In a robot's wrist, a 35 × 44 × 5 mm ball bearing is pressed by 0.01 mm into an aluminium fork that can run 40 °C warmer than at assembly. This part has to keep the bearing's outer ring against its shoulder, warm or cold, and must not touch the inner ring, which is 38 mm across and turns. The outer ring stands 0.05 mm proud of the floor of a bay 49 mm across. Three M2.5 threads lie on a 51 mm circle at 60°, 180° and 300°, in notches 7 mm wide. A belt runs 4.5 mm above the ring's face, and everything has to stay below it. 1,500 are needed a year.

Aluminium grows faster than steel: 44 × 11 × 10⁻⁶ × 40 = 0.02 mm on the diameter. That is more than the 0.01 mm press, so a warm ring would be loose and needs a clamp.

A laser-cut ring of 1.5 mm DC01 sheet, zinc plated, does it. With the screw heads, 2.5 mm high, it stands 4 mm tall and leaves 0.5 mm under the belt. The bore is 41 mm: it laps the outer ring by 1.5 mm all round and clears the inner one by as much. The outside is 48 mm, to drop into the bay.

The screws lie outside that circle, so three ears of 6 mm diameter reach out to them, blended into the ring. The screws have to load the ring before the ears touch the floor. With the ring 0.05 mm proud, that holds only for a bearing of full width. A normal-class one may be up to 0.12 mm narrower than 5 mm: its ring would lie 0.07 mm below the floor, and the retainer would clamp nothing. So I ask the fork's designer to cut the floor of the bay and its notches 0.15 mm deeper. The ring then stands 0.2 mm proud, and still 0.08 mm with the narrowest bearing. The bearing's shoulder stays where it is, and so does the gap under the belt.

CAD program (build123d, mm):

```python
"""Bearing retainer."""

import cmath
import math
from build123d import *

CENTRE = (0, 0)
CLEAR = {2.5: 2.9, 3: 3.4, 4: 4.5, 5: 5.5, 8: 9}
ADD = Mode.ADD
SUBTRACT = Mode.SUBTRACT


class Lobes(list):
    """Circles (u, v, radius), anticlockwise, that a sketch wraps like a belt; a negative radius is a waist."""


def polar(r, angle, centre=CENTRE):
    return centre[0] + r * math.cos(math.radians(angle)), centre[1] + r * math.sin(math.radians(angle))


def bolt_circle(d, count, centre=CENTRE):
    return [polar(d / 2, (k + 0.5) * 360 / count, centre) for k in range(count)]


def circles_of(sketch, inset):
    """Centre and signed radius of each corner of a sketch that is drawn inset further in."""
    if isinstance(sketch, Lobes):
        return [(complex(u, v), r - inset) for u, v, r in sketch]
    points = [complex(*p[:2]) for p in sketch]
    if sum((a.conjugate() * b).imag for a, b in zip(points, points[1:] + points[:1])) < 0:
        return circles_of(sketch[::-1], inset)
    circles = []
    for k, (point, corner) in enumerate(zip(points, sketch)):
        come, go = (d / abs(d) for d in (point - points[k - 1], points[(k + 1) % len(points)] - point))
        side = math.copysign(1, (go / come).imag)
        r = side * max(corner[2] - side * inset, 0.5) if corner[2:] and corner[2] else 0
        circles.append((point + 1j * (come + go) / (1 + (go / come).real) * (inset + r), r))
    return circles


def contour(sketch, inset=0):
    """Start, middle, end and signed radius of the arc at each corner, anticlockwise; straight lines join them."""
    circles = circles_of(sketch, inset)
    if len(circles) == 1:
        r = circles[0][1]
        return [(*(polar(r, start + a, sketch[0]) for a in (0, 45, 90)), r) for start in range(0, 360, 90)]
    ways = []
    for (a, ra), (b, rb) in zip(circles, circles[1:] + circles[:1]):
        ways.append((b - a) / abs(b - a) * cmath.exp(-1j * math.asin(round((rb - ra) / abs(b - a), 12))))
    arcs = []
    for k, (centre, r) in enumerate(circles):
        turn = cmath.phase(ways[k] / ways[k - 1]) % math.copysign(math.tau, r)
        ends = [centre - 1j * r * ways[k - 1] * cmath.exp(1j * turn * share) for share in (0, 0.5, 1)]
        arcs.append((*((p.real, p.imag) for p in ends), r))
    return arcs


def spot(axis, level, point=CENTRE):
    u, v = point[:2]
    return Vector({"X": (level, u, v), "Y": (u, level, v), "Z": (u, v, level)}[axis[-1]])


def on(face, level, point=CENTRE, angle=0):
    """A place on the face that looks along "+X", "-Y" and so on; its x points at angle in that face's sketch."""
    return Location(Plane(spot(face, level, point), spot(face, 0, polar(1, angle)), spot(face, int(face[0] + "1"))))


def face_of(axis, level, sketch, inset=0):
    arcs = [[spot(axis, level, p) for p in arc[:3]] for arc in contour(sketch, inset)]
    edges = []
    for (start, middle, end), (after, _, _) in zip(arcs, arcs[1:] + arcs[:1]):
        if (middle - start).length > 1e-6:
            edges.append(Edge.make_three_point_arc(start, middle, end))
        if (after - end).length > 1e-6:
            edges.append(Edge.make_line(end, after))
    return Face(Wire(edges))


def pad(axis, sketch, a, b, mode=ADD, inset=0):
    """Extrudes a sketch from level a to level b."""
    extrude(face_of(axis, min(a, b), sketch, inset), abs(b - a), dir=spot(axis, 1), mode=mode)


def rods(axis, points, d, a, b, mode=ADD, end_d=None):
    """Cylinders, or cones to end_d, from level a to level b."""
    foot = (Align.CENTER, Align.CENTER, Align.MIN)
    with Locations(*[on(("+" if b > a else "-") + axis[-1], a, p) for p in points]):
        if end_d is None:
            Cylinder(d / 2, abs(b - a), align=foot, mode=mode)
        else:
            Cone(d / 2, end_d / 2, abs(b - a), align=foot, mode=mode)


RETAINER_THICK = 1.5
RETAINER_D = 48
RETAINER_PCD = 51
RETAINER_EAR = 6
FAR_SHOULDER = 41
RETAINER_SCREWS = bolt_circle(RETAINER_PCD, 3)
RETAINER = Lobes([lobe for ear, angle in zip(RETAINER_SCREWS, (60, 180, 300)) for lobe in (
    (*CENTRE, RETAINER_D / 2), (*polar(RETAINER_D / 2 + 0.5, angle - 8), -0.5), (*ear, RETAINER_EAR / 2), (*polar(RETAINER_D / 2 + 0.5, angle + 8), -0.5))])

with BuildPart() as retainer:
    pad("Z", RETAINER, 0, RETAINER_THICK)
    rods("Z", [CENTRE], FAR_SHOULDER, 0, RETAINER_THICK, SUBTRACT)
    rods("Z", RETAINER_SCREWS, CLEAR[2.5], 0, RETAINER_THICK, SUBTRACT)

result = retainer.part
```
